- Cools eight top-cooled transistors on a 2 mm board: 17 W in all for 90 s, then a long rest.
- Datum: centre of the sink's place, on the board's surface; x along the air.
- Transistors are 1 mm high, in two rows at y ±7.8, from x −16.5 to 18. On each row lies a silicone pad 37×7 mm, 1 mm thick, which should be squeezed to 0.8.
- The transistors' tops must not carry the clamping force.
- Board holes of 3.4 mm at x ±10, y 0, for M3×8 screws from below with 0.5 mm washers.
- Room: a plastic wall at y 13.2, the case at y −15, the lid 30 mm up.
- Air at up to 35 °C flows along x, perhaps weakly.
- Quantity: 30,000 a year.

For a 90 s burst, mass counts as much as fins. A 6063 extrusion gives both in one constant section; it is sawn to 42 mm, drilled and tapped.

A foot 6 mm wide and 1.8 high stands on the board between the rows. The screws pull on the foot, and its height leaves exactly 0.8 mm over the transistors for the pads, whatever the tightening torque. Foot and 3 mm base together give the M3 threads 4.8 mm.

The section is 23 mm wide and 29 high, 1 mm under the lid. Six fins of 1.4 mm leave 2.9 mm gaps, open enough for weak air. Corners and fin roots are rounded by 0.5 mm for the extrusion die.

The piece weighs about 32 g and stores 29 J/K, so 17 x 90 J warms it by 53 K even if no air moves.

The model, in FreeCAD:

```python
"""Heat sink."""

import FreeCAD as App
import Part
from FreeCAD import Vector

FET_H = 1
SINK_L = 42
SINK_W = 23
SINK_H = 29
SINK_FOOT, SINK_BASE, FINS, FIN_T, FIN_R = 6, 3, 6, 1.4, 0.5
BOLT_D = 3
SINK_HOLES = (-10, 10)
PAD_T = 1
PAD_SQUEEZE = 0.2
SINK_WING = FET_H + PAD_T - PAD_SQUEEZE


def sink_profile():
    """The foot stands on the board; the wings lie on the transistors' pads."""
    foot = Part.makeBox(
        SINK_L, SINK_FOOT, SINK_WING, Vector(-SINK_L / 2, -SINK_FOOT / 2, 0)
    )
    base = Part.makeBox(
        SINK_L, SINK_W, SINK_BASE, Vector(-SINK_L / 2, -SINK_W / 2, SINK_WING)
    )
    pitch = (SINK_W - FIN_T) / (FINS - 1)
    fins = [
        Part.makeBox(
            SINK_L,
            FIN_T,
            SINK_H - SINK_WING,
            Vector(-SINK_L / 2, -SINK_W / 2 + i * pitch, SINK_WING),
        )
        for i in range(FINS)
    ]
    body = foot.multiFuse([base] + fins).removeSplitter()
    long_edges = [e for e in body.Edges if abs(e.Curve.Direction.x) > 0.99]
    return body.makeFillet(FIN_R, long_edges)


holes = [Part.makeCylinder(BOLT_D / 2, SINK_H, Vector(x, 0, 0)) for x in SINK_HOLES]
sink = sink_profile().cut(holes)

result = sink
Part.show(result)
```
